- Holds the pivot of a float lever in a basin of disinfectant. The lever opens the valve that refills the basin.
- Datum: midway between two plastic bosses, on their tops. The bosses are 7 mm across or a little more, at y = ±14, with pilot holes for 3.5 mm thread-forming screws.
- Pivot pin: 3.96 mm, along x, 25 mm above the datum. Between its head and its clip there are 21.4 mm.
- Lever: 18 mm wide over its two ears, which reach 6 mm below the pivot. It swings 6.6 degrees and must not rub.
- Load at the pivot: 4 N downward, when the float hangs free and lifts the valve.
- Ribs of the tank pass 46 mm above the datum; the basin's wall is 35 mm away on one side.
- Always wet or in mist. One per machine, 1,000 a year.

With only 4 N to carry, corrosion and free movement decide this part. It is 1 mm stainless 316, laser cut, with two ears folded up, then tumbled and passivated.

The ears are 21 mm apart outside, which leaves 0.4 mm of play on the pin, and 19 mm inside. That leaves the 18 mm lever 0.5 mm at each side. They are 14 mm wide and end 6 mm above the pivot, well under the tank's ribs. Their 4.2 mm holes give the pin 0.24 mm of play, so the lever falls freely even with some deposit on it.

The base is 17 by 42 mm, with 4 mm holes at y = ±14. The screw heads, 6.6 mm across, thus lie beyond the ears, and a screwdriver reaches them straight from above before the lever goes in.

The model, in CadQuery:

```python
"""Pivot bracket."""

import cadquery as cq

PILOT_CLEAR = 4
PIVOT_Z = 541
PIVOT_SEAT_Z, PIVOT_BOSS_YS = 516, (-14, 14)
LEVER_T = 1
PIVOT_D = 4
PIVOT_W = 21
UPRIGHT = (True, True, False)


def bent(t, width, length, height):
    """A strip of sheet folded at right angles into a U that stands on z = 0, with an inside radius of one thickness."""
    inside = (
        cq.Workplane("XY", origin=(0, 0, t))
        .box(length - 2 * t, 2 * width, height, centered=UPRIGHT)
        .edges("|Y and <Z")
        .fillet(t)
    )
    return (
        cq.Workplane("XY")
        .box(length, width, height, centered=UPRIGHT)
        .edges("|Y and <Z")
        .fillet(2 * t)
        .cut(inside)
    )


pivot = PIVOT_Z - PIVOT_SEAT_Z
plate = (
    cq.Workplane("XY")
    .box(PIVOT_W - 4 * LEVER_T, 2 * PIVOT_BOSS_YS[1] + 14, LEVER_T, centered=UPRIGHT)
    .edges("|Z")
    .fillet(3)
)
pivot_bore = (
    cq.Workplane("YZ")
    .center(0, pivot)
    .circle((PIVOT_D + 0.2) / 2)
    .extrude(PIVOT_W, both=True)
)
pilot_bores = (
    cq.Workplane("XY")
    .pushPoints([(0, y) for y in PIVOT_BOSS_YS])
    .circle(PILOT_CLEAR / 2)
    .extrude(LEVER_T)
)

result = (
    plate
    .union(bent(LEVER_T, 14, PIVOT_W, pivot + 6))
    .cut(pivot_bore)
    .cut(pilot_bores)
)
```
